In a robot joint a thin hollow shaft, Ø16.99 outside and Ø14 inside, carries wires and turns an angle sensor. This piece fixes the shaft to the joint's output flange. The flange has a Ø20 bore 9 mm long, and four M2.5 threads on Ø27 that run from its outer face right through to the greased side. Measured from that face, the shaft ends 1.5 mm outside it. A rubber plug with a Ø18 rim is later pressed into the shaft's mouth from outside. The next link leaves a Ø37 opening around the piece. Only seal and bearing drag load it, but any slip or tilt becomes an error of the arm's position. Grease must not creep out past it. 1200 are required a year.

Position matters here, not strength. The hub is turned from 6061-T6 bar, with a Ø19.96 sleeve that centres in the flange over its full 9 mm.

Inside, a Ø17.03 seat takes the shaft with 0.04 mm of play, which adhesive fills. The seat is 10.5 mm long, so the bond covers π × 17 × 10.5 = 560 mm² and keeps the shaft square. A 1 mm lip at the outer end stops the shaft at its right depth. The lip's bore is Ø14 like the shaft's, so the rubber plug passes without a step.

The Ø35 flange is 2.5 mm thick and clears the Ø37 opening. Four countersunk M2.5 screws leave its face flat, and their recesses stay outside the plug's Ø18 rim. Liquid gasket under the flange holds back the grease that creeps along the sleeve. The four threads are open to the grease too, so the screws are set with thread lock, which seals them.

The part in build123d (millimetres):

```python
"""Large shaft hub. The output flange's outer face lies on z = -112, and outside is toward -z."""

from dataclasses import dataclass
from math import cos, radians, sin
from build123d import *

SLIP = 0.04
TIGHT = 0.01
CIRCLIP = {20: (19, 1.2), 25: (23.9, 1.2), 30: (28.6, 1.5)}  # DIN 471: diameter of the groove, thickness
CLEARANCE = {2.5: 2.9, 3: 3.4, 4: 4.5, 5: 5.5, 6: 6.6}
WASHER = {3: (7, 0.5), 4: (9, 0.8), 6: (12, 1.6)}  # ISO 10644, captive on a hexagon screw: diameter, thickness
SUNK_HEAD, SUNK = 2.24, 0.1  # ISO 10642: head diameter over thread diameter, and how far it lies under its face
BAND_SQUEEZE = 0.15
RING_PLAY, LIP_LAP = 0.4, 1  # the sliding ring's lip reaches under the band and onto the gear
BEARING_W = 7
SHAFT_BEARING_W = 5
DIAPHRAGM_T, SPIGOT_W, SPIGOT_GAP = 0.6, 1.5, 0.5  # of the flexspline; the front flange's spigot is a narrow ring at its fixed edge
CAM_WEB = 3.5
HUB_T, HUB_M, HUB_SCREWS = 2.5, 2.5, 4  # output shaft on the output flange
REAR_SPIGOT = 3.5
REAR_BOSS = 1.5
FRICTION_T, FLAT_DEPTH = 1, 0.8  # friction washers, and the two flats of the rotor shaft that drive them
SHIM_T = 0.5
STAR_T = 2
STAR_DROP = 12
SLEEVE_D = 9
CARRIER_T = 6
BOARD_T = 1.6
BOARD_POST = 18
DISC_T = 1
DISC_GAP = 1.5
RING_HUB_L = 5
RING_L = 4
SENSOR_W = 7
READER_REACH = 8.5
READER_GAP = 0.5


@dataclass(unsafe_hash=True)
class Size:
    """One size of joint module. Its axis is z, with the output toward -z; the side port points along +x from the origin."""

    name: str
    # skin
    barrel_d: float
    neck_d: float  # side port, nose and rings
    nose: float  # to the housing's output end
    out: float  # to the edge of the next link
    port: float  # to the edge of the side port
    top: float  # to the top of the cap
    rim: float  # to the middle of the slanted rim
    bead: tuple  # along the rim: how far it stands out, width
    blend: float  # between barrel and port
    arch: float  # to the crown of the arched step
    cap_round: float
    grooves: tuple  # in the cap: pitch, width, number to each side
    ring_w: float
    lip_t: float  # of that ring
    # coupling
    skirt: float
    coupling_circle: float
    coupling_screw: tuple
    eye_d: float
    pocket_rings: tuple  # inner and outer radius of each ring of pockets in the port
    # gear unit
    gear: int
    ratio: int
    torque: tuple  # N m that the gear bears as a mean, and as a repeated peak
    gear_d: float
    pilot: tuple  # round the circular spline: depth of the output flange's recess, height of its lip
    spline: tuple  # circular spline: diameter, width
    cross: tuple  # crossed roller bearing: bore, width
    flex: tuple  # flexspline: diameter, thickness of its rim
    gear_circle: float
    gear_screw: tuple
    gear_head: str  # low enough to leave the spanner its room
    output_circle: float
    output_screw: tuple
    o_ring: float
    # motor
    stator_d: float
    magnet: tuple  # bore, outside
    stack: float
    end_turns: float
    shaft_d: float
    shaft_bore: float
    bearing: str
    front_t: float
    rear_t: float
    tube: tuple  # output shaft: diameter, wall
    shaft_bearing: tuple  # name, outside diameter
    inner_seal_d: float
    # brake, encoders and board
    cavity_d: float
    star: tuple  # brake plate: height over the rear flange, diameter across its valleys
    disc_spring: tuple  # of the slip clutch: outside, bore, thickness, free height, number nested, deflection
    disc_d: float
    code_ring_d: float
    code_marks: tuple  # lines of the disc, poles of the ring: all sizes have the pitch that their read heads are made for
    skirt_d: float
    carrier_screw: int  # length
    post_circle: float
    post_angles: tuple
    post_m: float
    cap_post: float
    block_y: float  # of the heat block under the MOSFETs; the small drive needs none
    wire_d: float  # of the power wires at the port
    shaft_wire_d: float  # and in the output shaft
    grip_d: float  # neck of the board grommet
    terminal: tuple  # pitch, height of the wire over the board, distance from the board's notch, and of the other terminal from the axis
    motor_socket: tuple  # middle of its pins
    phase_pitch: float  # in that socket
    phase_way: tuple  # the phase wires rise at this x, to this height over the board
    hall_way: tuple  # angle at which the Hall cable rises, and the way that its socket faces

    def __post_init__(self):
        # levels along the axis, from the output to the cap
        self.z_face = -self.out - self.skirt
        self.z_spline = -self.out - self.pilot[0]
        self.z_inner = self.z_spline + self.spline[1]
        self.z_flex = self.z_inner + self.cross[1] + 1
        self.z_gear = self.z_flex + self.flex[1]
        self.z_shoulder = self.z_gear + self.front_t
        self.z_shaft = self.z_spline + 4 + CAM_WEB
        self.z_front_bearing = self.z_gear + 0.5
        self.z_stack = self.z_front_bearing + BEARING_W + 1.5 + self.end_turns
        self.z_step = self.z_stack + self.stack
        self.z_rear_bearing = self.z_step + self.end_turns + 1.5
        self.z_rear_seat = self.z_rear_bearing + REAR_SPIGOT
        self.z_rear = self.z_rear_seat + self.rear_t
        self.z_star = self.z_rear + REAR_BOSS + self.star[0]
        _, bore, t, free, nested, deflection = self.disc_spring
        self.z_brake = self.z_star - FRICTION_T - (free + (nested - 1) * t - deflection)
        self.z_flats = self.z_star - FRICTION_T - 0.5
        self.z_clip = self.z_star + STAR_T + FRICTION_T + SHIM_T
        self.z_carrier = self.z_star + STAR_DROP
        self.z_shaft_end = self.z_carrier - DISC_GAP - DISC_T
        self.z_deck = self.z_carrier + CARRIER_T
        self.z_shaft_bearing = self.z_deck - SHAFT_BEARING_W
        self.z_tube_end = self.z_deck + RING_HUB_L + RING_L + 1
        self.z_board = self.z_deck + BOARD_POST
        self.z_cap_boss = self.z_board + BOARD_T + self.cap_post
        # diameters and radii that follow from the others
        self.spanner_gap = self.z_inner + self.out  # holds the heads of the gear's screws over those of the coupling
        self.flex_rim_d, self.gear_spigot = self.spline[0] + 1, self.flex[1] - DIAPHRAGM_T - SPIGOT_GAP  # the front flange's spigot in the flexspline's rim
        self.bearing_d = self.shaft_d + 12
        self.relief = min(self.bearing_d + 7, self.flex[0] - 3), self.flex_rim_d - 2 * SPIGOT_W  # in the front flange, behind the diaphragm
        self.seal_d = self.shaft_d + 7
        self.brake_d = int(bore)
        self.flats = self.brake_d - 2 * FLAT_DEPTH
        self.clip_groove, self.clip_t = CIRCLIP[self.brake_d]
        self.cam_circle = (self.shaft_d + self.shaft_bore) / 2
        self.tube_d, self.tube_bore = self.tube[0] - TIGHT, self.tube[0] - 2 * self.tube[1]
        self.hub_d, self.hub_circle, self.hub_sleeve = self.tube[0] + 18, self.tube[0] + 10, self.tube[0] + 3
        self.step_d = self.stator_d - 4
        self.deck_d = self.cavity_d - 3  # rear flange, carrier and board
        self.chamber_d = self.disc_d + 2
        self.pin_r = self.chamber_d / 2 + 1.5 + SLEEVE_D / 2
        self.star_d = 2 * self.pin_r + 2
        self.guard_d = self.star_d + 2
        self.carrier_circle = self.skirt_d + 6
        self.head_r = (self.chamber_d - SENSOR_W) / 2 - 0.2
        self.reader_r = self.code_ring_d / 2 + READER_GAP + READER_REACH
        self.lead_r = self.stator_d / 2 - 4  # the motor's leads rise here, on the -y side
        self.wire_r = self.cavity_d / 2 - 2 - self.wire_d / 2  # the harness rises here, on the +x side
        self.notch_r = self.wire_r - self.wire_d - 1.5
        self.band_w = self.out - self.nose - self.ring_w
        self.band_free = round(self.band_w / (1 - BAND_SQUEEZE), 1)
        self.lip_d, self.lip_l = self.gear_d + RING_PLAY + 2 * self.lip_t, self.spanner_gap + LIP_LAP - self.ring_w
        self.sink = WASHER[self.coupling_screw[0]][1]  # of a flange's keyhole face: the washers end flush with the port's edge
        self.z_locating = -(self.skirt + self.sink) / 2  # from that edge
        self.coupling_grip = self.coupling_screw[1] - self.skirt
        self.phase_d = self.wire_d - 0.4
        self.rear_screw = (self.post_m, {3: 12, 4: 16}[self.post_m])


LARGE = Size(
    "Large", barrel_d=152, neck_d=150.6, nose=83, out=101, port=96, top=102, rim=67, bead=(2.5, 9), blend=7, arch=64,
    cap_round=6, grooves=(9.6, 4.5, 7), ring_w=9, lip_t=1.2,
    skirt=11, coupling_circle=126, coupling_screw=(6, 25), eye_d=13, pocket_rings=((24, 38), (42, 55)),
    gear=32, ratio=121, torque=(281, 459), gear_d=142, pilot=(2, 0), spline=(110, 14), cross=(88, 24.5), flex=(81, 3),
    gear_circle=132, gear_screw=(5, 45), gear_head="ISO4762", output_circle=100, output_screw=(5, 25), o_ring=116,
    stator_d=115, magnet=(48, 72), stack=32, end_turns=9, shaft_d=35, shaft_bore=21, bearing="6807", front_t=6, rear_t=7.5,
    tube=(17, 1.5), shaft_bearing=("6803", 26), inner_seal_d=23,
    cavity_d=142, star=(5, 42), disc_spring=(46.5, 30.5, 0.6, 1.5, 4, 0.65), disc_d=48, code_ring_d=36, code_marks=(1680, 72),
    skirt_d=88, carrier_screw=30, post_circle=130, post_angles=(45, 135, 225, 315), post_m=4, cap_post=40,
    block_y=-39, wire_d=3.4, shaft_wire_d=3.4, grip_d=12, terminal=(14, 7, 20, 40),
    motor_socket=(7.75, -54.2), phase_pitch=5.7, phase_way=(-31.5, 7.5), hall_way=(295, 270))
DOWN = (Align.CENTER, Align.CENTER, Align.MAX)
FLIP = Rot(180, 0, 0)


def polar(r, angle):
    return r * cos(radians(angle)), r * sin(radians(angle))


def on_circle(d, angles, z=0):
    """Places on a bolt circle; angles is a list, or a number of even steps."""
    angles = [360 * k / angles for k in range(angles)] if isinstance(angles, int) else angles
    return [Pos(*polar(d / 2, a), z) for a in angles]


def half_section(*corners):
    """The sketch of a turned shape. A corner is (diameter, z), or (diameter, z, chamfer)."""
    spots = [Vector(c[0] / 2, c[1]) for c in corners]
    points = []
    for k, (corner, p) in enumerate(zip(corners, spots)):
        sides = (spots[k - 1], spots[(k + 1) % len(spots)])
        points += [p + (q - p).normalized() * corner[2] for q in sides] if len(corner) > 2 else [p]
    with BuildSketch(Plane.XZ) as sketch:
        with BuildLine():
            Polyline(*points, close=True)
        make_face()
    return sketch.sketch


def drilled(places, d, depth):
    """Cuts plain holes, each along -z of its place."""
    with Locations(*places):
        Cylinder(d / 2, depth, align=DOWN, mode=Mode.SUBTRACT)


def countersunk(places, m, depth):
    """Cuts holes for ISO 10642 screws."""
    mouth = SUNK_HEAD * m + 2 * SUNK
    drilled(places, CLEARANCE[m], depth)
    with Locations(*places):
        Cone(m / 2, mouth / 2, (mouth - m) / 2, align=DOWN, mode=Mode.SUBTRACT)


j = LARGE

face, sleeve, seat = j.z_face - HUB_T, j.hub_sleeve - SLIP, j.tube_d + SLIP
with BuildPart() as part:
    revolve(half_section((j.tube_bore, face), (j.hub_d, face, 0.3), (j.hub_d, j.z_face, 0.3), (sleeve, j.z_face), (sleeve, j.z_spline, 0.3),
                         (seat, j.z_spline, 0.3), (seat, face + 1), (j.tube_bore, face + 1)), Axis.Z)
    countersunk([p * FLIP for p in on_circle(j.hub_circle, HUB_SCREWS, face)], HUB_M, HUB_T)

result = part.part
```
